- The rigid core of a robot shoulder's hard stop. It hangs under the swinging arm and takes the blow from either side.
- Datum: joint axis, x along the arm; the arm's underside is z = 0.
- The cast aluminium arm offers a slot centred at x = −73, 29 long, 16.04 wide and 3 deep, with two M5 threads in its floor, 10.5 apart along x.
- A rubber wedge, 19 long and 10 high, is glued to each flank from z = −0.5 down.
- Load: 5 kN across the arm, acting about 7 below the underside.
- Room: a fixed plate passes 12 below the arm, and on it a collar of 60.5 radius. Nothing may stand out below the block.
- Needed: 1,500 a year. Indoor use.

Screws alone would slip under 5 kN, so the slot's flank takes the blow. The block is 22 × 16 × 14 mm: 3 mm sit in the slot and 11 hang below, 1 mm clear of the plate. With corners of 1 mm radius, 20 mm of flank bear, and 5,000 / (20 × 3) = 83 MPa is bearable for the casting.

The force acts 8.5 mm from the middle of the slot and tips the block with 43 N m. Two M5 screws at 7 kN, 8 mm from its edge, resist with 112 N m. Their heads lie in 9.5 mm counterbores, 7.5 deep, so nothing stands out. These leave only 1 mm between them and at the ends, but 3.25 mm towards the loaded flanks.

S235 flat bar is strong enough; it is milled and blackened. The 0.04 mm of play in the slot remains and can knock.

CAD program (FreeCAD, mm):

```python
"""J1 stop block, drawn upside down: z = 0 is the face on the slot's floor, 3 above the arm's underside, and z points down. The origin is at x = -73 from the joint axis."""

import FreeCAD as App
import Part
from FreeCAD import Vector

CLEAR = {3: 3.4, 4: 4.5, 5: 5.5, 6: 6.6, 8: 9.0}  # ISO 273 medium
SINK_D = 9.5
J1_BLOCK = (22, 16, 14)
J1_BLOCK_SCREWS = [(-5.25, 0), (5.25, 0)]
BLOCK_CORNER_R = 1
J1_BLOCK_SINK = 7.5


def rod(d, low, high, at):
    x, y = at
    return Part.makeCylinder(d / 2, high - low, Vector(x, y, low))


length, width, height = J1_BLOCK
stop = Part.makeBox(length, width, height, Vector(-length / 2, -width / 2, 0))
corners = [e for e in stop.Edges if e.BoundBox.ZLength > height / 2]
stop = stop.makeFillet(BLOCK_CORNER_R, corners)
for at in J1_BLOCK_SCREWS:
    stop = stop.cut(rod(CLEAR[5], 0, height, at))
    stop = stop.cut(rod(SINK_D, height - J1_BLOCK_SINK, height, at))

result = stop.removeSplitter()
Part.show(result)
```
